- It drives a servo's output wheel, and is the most heavily loaded of the intermediate gears.
- Runs on a fixed 2 mm steel pin, standing on a 3 mm collar. That collar's top is the datum for heights.
- Output wheel, 10.8 mm away: 27 teeth, module 0.6, 25 degrees, shift -0.25, at 0 to 4.9 mm. 73 N at stall.
- Driving pinion, 9.0 mm away on the other side: 10 teeth, module 0.4, 25 degrees, shift +0.3, at 4.9 to 8.6 mm. 31 N at stall.
- Above the output wheel its shaft, 6.7 mm across, continues upward.
- A fixed socket 4.6 mm across comes down around the pin to 7.2 mm; the gear needs 0.2 mm of end play under it.
- 290 rpm unloaded, greased, up to 60 °C; 50,000 a year.

Nine teeth of module 0.6 face the output and 35 of module 0.4 face the driving pinion; both follow from the centre distances. The nine carry 73 / (4.9 x 0.6) = 25 MPa nominal, about 82 at the root. Damp PA6-GF30 breaks at about 110 at room temperature, but at only about 85 at 60 °C. So even with full round roots and a shift of +0.25 to widen the feet, a hot stall would leave that grade almost no margin. I therefore mould the gear in PA6-GF50, which damp and at 60 °C still holds about 115, 1.4 times the stress. It shrinks less than PA6-GF30, so the cavity is cut for this grade, and its glass calls for a carbide reamer.

The wheel has to pass over the output wheel, so it starts at 5.3 mm, 0.4 above it. At 14.56 mm across it clears the output shaft by about 0.17 mm.

The socket reaches down into the wheel, so I recess the top by 1.4 mm, and the recess floor leaves the 0.2 mm of play. With a 0.6 mm groove underneath, the web is 1.1 mm, close to the wall around the bore, and the moulding shrinks evenly. It is gated on the axis and reamed to 2.02 mm.

The model, in CadQuery:

```python
"""Gear 3, moulded in PA6-GF50."""

import math
import cadquery as cq


class Stage:
    def __init__(self, module, pinion, wheel, face, shift, pressure_angle, backlash, root_gap):
        self.module, self.pinion, self.wheel, self.face = module, pinion, wheel, face
        self.shift, self.pressure_angle, self.backlash, self.root_gap = shift, pressure_angle, backlash, root_gap


DRAFT = 1
DECK_Z = 21
PIN_LEAD_IN = 0.15
ROOT_R = 0.35
CLEAR = 0.2  # between faces that must not meet
STAGE_1 = Stage(0.3, 10, 47, 1.2, 0.4, 20, 0.07, 0.3)  # the finest module that the hob cuts
STAGE_2 = Stage(0.3, 12, 48, 1.9, 0.3, 25, 0.06, 0.25)
STAGE_3 = Stage(0.4, 10, 35, 3.1, 0.3, 25, 0.03, 0.2)  # carries 31 N at stall
STAGE_4 = Stage(0.6, 9, 27, 4.9, 0.25, 25, 0.03, 0.2)  # carries 73 N at stall
FAST_STAGES = (STAGE_1, STAGE_2)
TIP_RELIEF, WHEEL_1_RELIEF = 0.08, 0.1  # in modules: off the moulded pinions' tips, and off those of gear 1's wheel
END_PLAY = 0.2
DECK_GAP = 0.3
GEAR_GAP = END_PLAY + CLEAR  # a gear at the top of its float still clears its neighbour
GEAR_1_Z = DECK_Z + DECK_GAP
GEAR_2_Z = GEAR_1_Z + STAGE_1.face + GEAR_GAP
GEAR_3_Z = GEAR_2_Z + STAGE_2.face + GEAR_GAP
OUTPUT_Z = GEAR_3_Z
WHEEL_3_Z = OUTPUT_Z + STAGE_4.face + GEAR_GAP
TRAIN_TOP = WHEEL_3_Z + STAGE_3.face
GEAR_BORE = 2.02  # reamed
GEAR_3_RIM_D, GEAR_3_HUB_D, GEAR_3_RECESS, GEAR_3_GROOVE = 10.4, 7.2, 1.4, 0.6


def lean(height, angle=DRAFT):
    """How far a drafted wall leans over its height."""
    return height * math.tan(math.radians(angle))


def toothed(stage, teeth, shift, z, thinning, addendum, dedendum):
    """An involute gear's outline; each root is one arc that runs smoothly into both flanks. Its first tooth points along +x."""
    module, pressure, step = stage.module, math.radians(stage.pressure_angle), 2 * math.pi / teeth
    pitch_r = module * teeth / 2
    base_r = pitch_r * math.cos(pressure)
    tip_r, root_r = pitch_r + module * (addendum + shift), pitch_r - module * (dedendum - shift)
    involute = lambda angle: math.tan(angle) - angle
    slope = lambda r: math.acos(min(base_r / r, 1))
    half = lambda r: (math.pi / 2 + 2 * shift * math.tan(pressure) - thinning / module) / teeth + involute(pressure) - involute(slope(r))
    polar = lambda r, angle: (r * math.cos(angle), r * math.sin(angle))
    foot_r = pitch_r
    for _ in range(12):  # the foot of the flank, from which a tangent arc just reaches the root circle
        gap = step / 2 - half(foot_r)
        foot_r = max(base_r, root_r / (math.cos(gap) - math.sin(gap) * math.tan(math.pi / 4 - (slope(foot_r) + gap) / 2)))
    radii = [foot_r + (tip_r - foot_r) * (k / 4) ** 1.5 for k in range(5)]
    outline = cq.Workplane("XY", origin=(0, 0, z)).moveTo(*polar(foot_r, -half(foot_r)))
    for k in range(teeth):
        middle = k * step
        outline = (
            outline.spline([polar(r, middle - half(r)) for r in radii[1:]], includeCurrent=True)
            .threePointArc(polar(tip_r, middle), polar(tip_r, middle + half(tip_r)))
            .spline([polar(r, middle + half(r)) for r in reversed(radii[:-1])], includeCurrent=True)
            .threePointArc(polar(root_r, middle + step / 2), polar(foot_r, middle + step - half(foot_r)))
        )
    return outline.close()


def tip_reliefs(stage):
    """What comes off the pinion's tips and off the wheel's."""
    return (0, WHEEL_1_RELIEF) if stage is STAGE_1 else (TIP_RELIEF, 0)


def pinion(stage, z):
    own, mate = tip_reliefs(stage)
    thinning = 0 if stage in FAST_STAGES else stage.backlash
    return toothed(stage, stage.pinion, stage.shift, z, thinning, 1 - own, 1 + stage.root_gap - mate)


def wheel(stage, z):
    mate, own = tip_reliefs(stage)
    thinning = stage.backlash if stage in FAST_STAGES else 0
    return toothed(stage, stage.wheel, -stage.shift, z, thinning, 1 - own, 1 + stage.root_gap - mate)


under, top = WHEEL_3_Z - GEAR_3_Z, TRAIN_TOP - GEAR_3_Z
rim_r, hub_r = GEAR_3_RIM_D / 2, GEAR_3_HUB_D / 2

recess = (
    cq.Workplane("XZ")
    .polyline([
        (0, top - GEAR_3_RECESS),
        (rim_r - lean(GEAR_3_RECESS, 10), top - GEAR_3_RECESS),
        (rim_r, top),
        (0, top),
    ])
    .close()
    .revolve(360, (0, 0, 0), (0, 1, 0))
    .faces("<Z").edges().fillet(ROOT_R)
)
groove = (
    cq.Workplane("XZ")
    .polyline([
        (hub_r, under),
        (rim_r, under),
        (rim_r - lean(GEAR_3_GROOVE, 10), under + GEAR_3_GROOVE),
        (hub_r + lean(GEAR_3_GROOVE, 10), under + GEAR_3_GROOVE),
    ])
    .close()
    .revolve(360, (0, 0, 0), (0, 1, 0))
    .faces(">Z").edges().fillet(ROOT_R)
)

gear = (
    wheel(STAGE_3, under).extrude(top - under)
    .cut(recess)
    .cut(groove)
    .union(pinion(STAGE_4, 0).extrude(under))
    .cut(cq.Workplane("XY").circle(GEAR_BORE / 2).extrude(top))
)
gear = (
    gear.edges("%CIRCLE")
    .filter(lambda edge: abs(edge.radius() - GEAR_BORE / 2) < 1e-4)
    .chamfer(PIN_LEAD_IN)
)

result = gear
```
